In a 3D printer whose bed rides up and down on three vertical guides, each guide rail needs a post behind it. The post stands between two horizontal frame members of 30 mm slotted profile, whose facing sides are 440 mm apart; their slots are 8.2 mm wide at the mouth and have lips 2.2 mm thick, and nothing may stick out beside the joint. The 15 mm wide rail is 395 mm long, starts 5 mm above the post's foot and takes M4 screws every 60 mm. A lifting screw runs parallel to the post, 60 mm from its face, and the bed's weight of up to 45 N acts 57 mm beyond that screw, so the carriage passes a moment of 2.6 N m into the post at any height. That moment may lower the bed by no more than 0.03 mm. We need 300 posts a year.

A rail with seven screws in a row suits a slotted profile: slot nuts take the M4 screws wherever the rail's holes fall. I cut 30 mm profile in 6063-T6 to 440 mm and leave its sides undrilled.

The worst place for the moment is an end of the post. There the slope is 2,600 × 440 / (3 × 69,000 × 29,000) = 0.00019 rad. Over the 57 mm from screw to load that is 0.01 mm.

Brackets would stick out beside the joint, so the post is held through its ends. The profile's 6.8 mm core bore is the tapping size for M8, and both ends are tapped 25 mm deep. An M8 × 20 screw in each end has its head behind the member's lips; less the 2.2 mm lip, 17.8 mm of it enters the post. It has a button head, 4.4 mm high, which fits in the slot; a 5 mm hex key tightens it through a 6.5 mm hole that must be drilled across each member, in line with the post.

The part in FreeCAD (millimetres):

```python
"""Z post."""

import FreeCAD as App
import Part
from FreeCAD import Vector

PROFILE = 30                                    # 3030 profile, slot 8
SLOT = [(4.1, 15), (4.1, 12.8), (8.25, 12.8), (8.25, 9.8), (4.45, 6)]      # one flank of a slot
CORE_BORE, CORNER_BORE, CORNER_BORE_AT, PROFILE_R = 6.8, 4.2, 11.6, 2
FOOT_H = 30
HALF = PROFILE / 2
BASE_TOP = FOOT_H + PROFILE
GANTRY_Z = 530
POST_L = GANTRY_Z - PROFILE - BASE_TOP
CORE_THREAD = 8
CORE_TAP = 25


def both(size):
    return -size / 2, size / 2


def corners(a):
    """Four points on a rectangle."""
    return [(u, v) for u in both(a) for v in both(a)]


def mirrored(points):
    """Closes a half outline about u = 0."""
    return points + [(-u, v) for u, v in reversed(points)]


def rods(points, d, span):
    return [Part.makeCylinder(d / 2, max(span) - min(span), Vector(x, y, min(span))) for x, y in points]


def profile_section():
    outline, face = [], [(HALF, HALF)] + mirrored(SLOT)
    for _ in range(4):
        outline += face
        face = [(-y, x) for x, y in face]
    points = [Vector(x, y, 0) for x, y in outline]
    return Part.Face(Part.makePolygon(points + points[:1]))


def make_profile(length, tapped_ends):
    """Runs along z. Its core is tapped."""
    member = profile_section().extrude(Vector(0, 0, length))
    outer_edges = [e for e in member.Edges
                   if min(abs(e.CenterOfMass.x), abs(e.CenterOfMass.y)) > HALF - 0.01]
    member = member.makeFillet(PROFILE_R, outer_edges)
    member = member.cut(rods([(0, 0)], CORE_BORE, (0, length))
                        + rods(corners(2 * CORNER_BORE_AT), CORNER_BORE, (0, length)))
    for z in tapped_ends:
        member = member.cut(rods([(0, 0)], CORE_THREAD, (z - CORE_TAP, z + CORE_TAP)))
    return member


def make_z_post():
    return make_profile(POST_L, tapped_ends=[0, POST_L])


result = make_z_post()
Part.show(result)
```
